- Protects a 20 mm torch cable where it passes through a robot's steel tool flange.
- Datum: the front face of the flange; depths run to the rear.
- The flange has a 50 mm recess, 7 mm deep, then a 36 mm bore that ends in an open edge at 69 mm.
- A torch mount plugs the first 4 mm of the recess; its own bore is 28 mm.
- The flange turns ±360° round the cable, and the wrist behind it bends the cable by up to 130° either way.
- No load but the cable's side pressure; warm, some dust.
- Should be replaceable with only the torch mount off.
- 300 needed each year.

The cable rubs and turns here, so the lining must be smooth and softer than steel: acetal, turned from hollow bar.

The body is 35.7 mm across, an easy slip fit in the 36 mm bore. A 32 mm bore leaves a wall of 1.85 mm and gives the cable 6 mm all round.

The worst place is the rear edge, where the wrist bends the cable. The bush therefore stands 3 mm out past the steel, and its mouth opens from 32 to 34 mm over the last 4 mm. That cone leans only 14° from the axis, though, and a cable that leaves more steeply would rub on a sharp corner at 34 mm. This corner is therefore rounded to a radius of 0.8 mm, which carries the mouth on to 35.2 mm and takes 0.62 mm of the 0.85 mm wide end face.

At the front a collar 49.7 mm across and 2.7 mm thick drops into the recess. The torch mount leaves 3 mm there, so it traps the collar with 0.3 mm of play. No screws or glue are needed, and with the mount off the bush pulls out forward.

The model, in OpenSCAD:

```openscad
// Cable bush. z = 0 is the wrist's centre, 104 mm behind the flange's front face, and z runs forward.

$fn = 96;

FLANGE_X = 104;
LEAD = 0.5;

WRIST_BORE = 50;
FLANGE_RECESS = 7;
FLANGE_TUBE = [40, 36, 35];
BUSH_BORE = 32;  // the torch cable's bush
BUSH_PLAY = 0.3;
MOUNT_SPIGOT = 4;
MOUTH_ROUND = 0.8;  // at the rear rim, where the bent cable rubs

FLANGE_FLOOR = FLANGE_X - FLANGE_RECESS;
BUSH_X = [FLANGE_TUBE[2] - 3, FLANGE_FLOOR, FLANGE_X - MOUNT_SPIGOT - BUSH_PLAY];
BUSH_R = [(FLANGE_TUBE[1] - BUSH_PLAY) / 2, (WRIST_BORE - BUSH_PLAY) / 2];

MOUTH_WIDEN = 1;
MOUTH_DEPTH = 4;
MOUTH_ANGLE = atan(MOUTH_WIDEN / MOUTH_DEPTH);
MOUTH_STEPS = 16;

// The corner of cone and end face, rounded
function mouth_arc() =
    let (
        r = BUSH_BORE / 2 + MOUTH_WIDEN + MOUTH_ROUND * tan((90 - MOUTH_ANGLE) / 2),
        z = BUSH_X[0] + MOUTH_ROUND
    )
    [for (i = [0 : MOUTH_STEPS])
        let (a = 180 + MOUTH_ANGLE + (90 - MOUTH_ANGLE) * i / MOUTH_STEPS)
        [r + MOUTH_ROUND * cos(a), z + MOUTH_ROUND * sin(a)]];

// (radius, z) corners
BUSH_PROFILE = concat(
    [[BUSH_BORE / 2, BUSH_X[0] + MOUTH_DEPTH]],
    mouth_arc(),
    [
        [BUSH_R[0], BUSH_X[0]],
        [BUSH_R[0], BUSH_X[1]],
        [BUSH_R[1] - LEAD, BUSH_X[1]],
        [BUSH_R[1], BUSH_X[1] + LEAD],
        [BUSH_R[1], BUSH_X[2] - LEAD],
        [BUSH_R[1] - LEAD, BUSH_X[2]],
        [BUSH_BORE / 2 + LEAD, BUSH_X[2]],
        [BUSH_BORE / 2, BUSH_X[2] - LEAD]
    ]
);

module bush() {
    rotate_extrude()
        polygon(BUSH_PROFILE);
}

bush();
```
